In a slow clockwork train, this shaft takes the drive from a main wheel and passes it on, eight times as fast. It stands between two brass plates, 1.2 mm thick, with inner faces 46 mm apart and reamed holes of 2.5 mm. Heights are from the rear one's inner face. The main wheel has 80 teeth of module 0.8 with a profile shift of −0.4; it lies at 6.7 to 7.9, with its axis 36 mm away, and brings up to 0.53 N m, when the roast's weight helps the spring. A brass wheel, 1 mm thick with a 5.12 mm bore, must sit at 4.5 to 5.5 and not slip or tilt at 0.066 N m, even when heat has relaxed a press fit. The shaft makes 320 turns per winding, without oil, at up to 300 °C. Production is 20,000 a year.

Eight to one from 80 teeth means 10 teeth. A shift of +0.4 keeps their roots nearly free of undercut and balances the wheel's −0.4, so the 36 mm centre distance holds. The tips are topped to 9.9 mm to keep a land. The teeth are 5 mm long, from 5.5 to 10.5, and cover the main wheel.

Shaft and teeth are one piece of 420 stainless: turned, hobbed and hardened, with ground pivots that run dry in the brass. The pivots are 2.44 mm, with chamfered ends to find the plates. End play is 0.15 mm at each end, for the tolerances of shaft and plates; heat only adds to it, since the 304 stainless pillars that hold the plates apart grow more than the shaft.

The wheel is pressed on a knurled seat of 5.2 mm, up to the pinion's face. Behind the seat is a groove 4.4 mm in diameter and 0.5 mm wide, then a 5 mm rim that passes the wheel's bore. Brass staked into the groove keeps the wheel on when the press fit relaxes.

CAD program (CadQuery, mm):

```python
"""First pinion. z = 0 lies 3.4 mm behind the rear plate's inner face (DECK), from which the brief's heights are measured."""

from math import acos, cos, degrees, pi, radians, sin, tan
import cadquery as cq

COVER_T = 0.8
COVER_Z = 0.2
CUP_Z = COVER_Z + COVER_T
COVER_DIMPLE = 1.2
PLATE_T = 1.2
PILLAR_L = 46
DECK = CUP_Z + COVER_DIMPLE + PLATE_T  # inner face of the rear plate
ROOF = DECK + PILLAR_L  # inner face of the front plate
MODULE, SHIFT, BACKLASH = 0.8, 0.4, 0.08
PINION_TEETH = 10
PINION_D = 9.9
WHEEL_T = 1
PINION_L = 5
PINION_Z = (8.9, 7.1, 5.3)
STAFF_D, TAIL_D, PIVOT_BORE, PIVOT_PLAY, PIVOT_L, PIVOT_LEAD, END_PLAY = 5, 3.5, 2.5, 0.06, 1.9, 0.5, 0.15
SEAT_D = 5.2
GROOVE_D, GROOVE_W, GROOVE_RIM = 4.4, 0.5, 0.4  # behind a pinion's knurl, for the wheel's lip; the rim has the staff's diameter, and passes the bore


def polar(radius, angle):
    return radius * cos(radians(angle)), radius * sin(radians(angle))


def gear(teeth, shift, tip, z, length):
    """Involute teeth of 20 degrees; the first points along x."""
    pitch = MODULE * teeth / 2
    base, root = pitch * cos(radians(20)), pitch - MODULE * (1.25 - shift)
    thickness = MODULE * (pi / 2 + 2 * shift * tan(radians(20))) - BACKLASH

    def flank(radius, side, angle):
        roll = acos(min(1, base / radius))
        return polar(radius, angle + side * degrees(thickness / 2 / pitch + tan(pi / 9) - pi / 9 - tan(roll) + roll))

    middle = (base + tip) / 2
    wheel = cq.Workplane("XY", origin=(0, 0, z)).moveTo(*flank(root, 1, -360 / teeth))
    for angle in [360 / teeth * i for i in range(teeth)]:
        wheel = (
            wheel.lineTo(*flank(root, -1, angle))
            .lineTo(*flank(base, -1, angle))
            .threePointArc(flank(middle, -1, angle), flank(tip, -1, angle))
            .lineTo(*flank(tip, 1, angle))
            .threePointArc(flank(middle, 1, angle), flank(base, 1, angle))
            .lineTo(*flank(root, 1, angle))
        )
    return wheel.close().extrude(length)


def turned(*profile):
    """A round piece about z, from its radii and heights."""
    points = [(0, profile[0][1]), *profile, (0, profile[-1][1])]
    return cq.Workplane("XZ").polyline(points).close().revolve(360, (0, 0, 0), (0, 1, 0))


def staff_profile(*middle):
    """From the rear pivot to the front one; their ends are chamfered to find the plates."""
    low, high, pivot, straight = DECK + END_PLAY, ROOF - END_PLAY, (PIVOT_BORE - PIVOT_PLAY) / 2, PIVOT_L - PIVOT_LEAD
    return [(pivot - PIVOT_LEAD, low - PIVOT_L), (pivot, low - straight), (pivot, low), (middle[0][0], low), *middle,
            (STAFF_D / 2, high), (pivot, high), (pivot, high + straight), (pivot - PIVOT_LEAD, high + PIVOT_L)]


def pinion_profile(stage):
    """The wheel is pressed on the knurled seat, up to the pinion, and is then shut in between pinion and rim."""
    low = PINION_Z[stage]
    groove = low - WHEEL_T
    return staff_profile((TAIL_D / 2, groove - GROOVE_RIM), (STAFF_D / 2, groove - GROOVE_RIM), (STAFF_D / 2, groove),
                         (GROOVE_D / 2, groove), (GROOVE_D / 2, groove + GROOVE_W), (SEAT_D / 2, groove + GROOVE_W),
                         (SEAT_D / 2, low), (STAFF_D / 2, low))


stage = 0

pinion = turned(*pinion_profile(stage)).union(
    gear(PINION_TEETH, SHIFT, PINION_D / 2, PINION_Z[stage], PINION_L)
)

result = pinion
```
